In a toy's gear train one gear has to take the drive from an upright motor round a right angle, reduce it 2.5 to 1, and pass it on to an acetal wheel of 26 teeth; it turns greased at 2,200 rpm with up to 5 mN m. It runs on a fixed 1.5 mm pin that crosses the motor's axis plane, taken as z = 0: a 3.6 mm boss stands at z = -4.55, the next gear on the pin begins at z = 3.55, and the 26-tooth wheel, its teeth shifted inward by 0.4 module, lies 9 mm away from z = 1.1 to 2.9, all at module 0.5. The motor's acetal pinion has ten teeth, 6.3 mm over tips and 4 mm at the roots, and ends 5.6 mm from the pin's axis, and the case wall is 7.8 mm from that axis, but the boss of the 26-tooth wheel's pin passes the gear only 7.2 mm from it, and the output shaft 7.3 mm; 20,000 gears a year.

Both mates are acetal, so I choose PA6: unlike plastics wear each other less at this speed.

Ten teeth at 2.5 to 1 ask for 25 on the crown. They stand 1.2 mm high on a 14 mm disc, from radius 5.8 to 6.95, where the motor's pinion reaches. Their roots widen from 0.7 to 1.5 mm toward the rim, because the pinion's pressure angle grows there. The disc clears the boss of the wheel's pin by 0.2 mm and the output shaft by 0.3 mm.

On the same side the 9 mm centre distance and the 26-tooth wheel leave ten teeth for the gear's own pinion, shifted outward by 0.4 module against undercut. It runs up to a short hub, 7.95 mm from the back, which keeps the teeth off the next gear. The room is 8.1 mm, so there is 0.15 mm of end play in all. The crown teeth press the gear back on the boss.

The bore is 1.6 mm. Three pin gates sit in 0.2 mm dimples on a 7.6 mm circle, outside the boss, so their scars touch nothing.

The part in build123d (millimetres):

```python
"""Crown gear, its flat back on Z = 0, which runs 4.5 mm below the motor's axis plane.

JOINT is the height of that plane; CROWN_BACK, CROWN_ROOT, CROWN_TIP and THIRD_Z count from the same zero, 2 mm above it.
"""

import math
from build123d import *

FINE_LEAD_IN = 0.15
STANDING = (Align.CENTER, Align.CENTER, Align.MIN)
JOINT = -2
MODULE, PRESSURE_ANGLE, BACKLASH, SHIFT = 0.5, 20, 0.08, 0.4
WHEEL_ADDENDUM, PINION_DEDENDUM, STUB_ADDENDUM = 1.2, 1.4, 0.9
PINION_TEETH = 10
CROWN_TEETH = 25
GEAR_PLAY = 0.1
GEAR_END_PLAY = 0.1
CROWN_D, CROWN_BACK, CROWN_ROOT, CROWN_TIP = 14, JOINT - 4.5, JOINT - 3.3, JOINT - 2.1
CROWN_TOOTH = [(5.8, 0.7, 0.3), (6.3, 1.24, 0.32), (6.95, 1.5, 0.16)]  # radius, width at the root and at the tip
THIRD_Z = 1.55
GEAR_HUB_D, GEAR_HUB_L = 3.4, 0.2
GATES, GATE_CIRCLE, GATE_DIMPLE_D, GATE_DIMPLE = 3, 7.6, 1.8, 0.2  # dimples that sink the scars of the pin gates
PIN_D = 1.5
GEAR_BORE = PIN_D + GEAR_PLAY


def polar(radius, angle):
    return Vector(radius, 0).rotate(Axis.Z, angle)


GEAR_GATES = [polar(GATE_CIRCLE / 2, 360 / GATES * k) for k in range(GATES)]


def gear_outline(teeth, pinion):
    """Involute teeth, one centred on +X. Pinions are shifted outward and wheels as far inward; the smallest are stubbed."""
    shift, addendum, dedendum = (SHIFT, STUB_ADDENDUM if teeth <= PINION_TEETH else 1, PINION_DEDENDUM) if pinion else (-SHIFT, WHEEL_ADDENDUM, 1.25)
    angle, pitch = math.radians(PRESSURE_ANGLE), MODULE * teeth / 2
    base, tip, root = pitch * math.cos(angle), pitch + MODULE * (shift + addendum), pitch + MODULE * (shift - dedendum)
    thickness = MODULE * (math.pi / 2 + 2 * shift * math.tan(angle)) - BACKLASH / 2

    def flank(radius, middle, side):
        at = math.acos(min(1, base / radius))
        return polar(radius, middle + side * math.degrees(thickness / (2 * pitch) + math.tan(angle) - angle - math.tan(at) + at))

    foot, step = root + 0.3 * MODULE, 360 / teeth
    start = max(base, foot)
    with BuildSketch() as outline:
        with BuildLine():
            for k in range(teeth):
                for side in (-1, 1):
                    ThreePointArc([flank(radius, k * step, side) for radius in (start, (start + tip) / 2, tip)])
                    if start > foot:
                        Line(flank(foot, k * step, side), flank(start, k * step, side))
                Line(flank(tip, k * step, -1), flank(tip, k * step, 1))
                ThreePointArc(flank(foot, k * step, 1), polar(root, (k + 0.5) * step), flank(foot, (k + 1) * step, -1))
        make_face()
    return outline.sketch


def make_crown_tooth():
    """The flanks open toward the rim, as the pinion's pressure angle grows there."""
    with BuildPart() as tooth:
        for radius, root, tip in CROWN_TOOTH:
            with BuildSketch(Plane.YZ.offset(radius)):
                Polygon((-root / 2, CROWN_ROOT - CROWN_BACK), (root / 2, CROWN_ROOT - CROWN_BACK), (tip / 2, CROWN_TIP - CROWN_BACK), (-tip / 2, CROWN_TIP - CROWN_BACK), align=None)
        loft(ruled=True)
    return tooth.part


def make_compound_gear(wheel, wheel_t, pinion_teeth, length):
    """A wheel with its flat back on Z = 0, its pinion, and a short hub that bears on what stands next on the pin."""
    pinion = gear_outline(pinion_teeth, True)
    with BuildPart() as gear:
        extrude(wheel, amount=wheel_t)
        extrude(pinion, amount=length - GEAR_HUB_L)
        Cylinder(GEAR_HUB_D / 2, length, align=STANDING)
        Hole(GEAR_BORE / 2)
        chamfer(gear.faces().sort_by(Axis.Z)[0].inner_wires()[0].edges(), FINE_LEAD_IN)
        with Locations(GEAR_GATES):
            Cylinder(GATE_DIMPLE_D / 2, GATE_DIMPLE, align=STANDING, mode=Mode.SUBTRACT)
    return gear.part


with BuildSketch() as disc:
    Circle(CROWN_D / 2)
blank, tooth = make_compound_gear(disc.sketch, CROWN_ROOT - CROWN_BACK, PINION_TEETH, THIRD_Z - GEAR_END_PLAY - CROWN_BACK), make_crown_tooth()
with BuildPart() as gear:
    add(blank)
    with PolarLocations(0, CROWN_TEETH):
        add(tooth)

result = gear.part
```
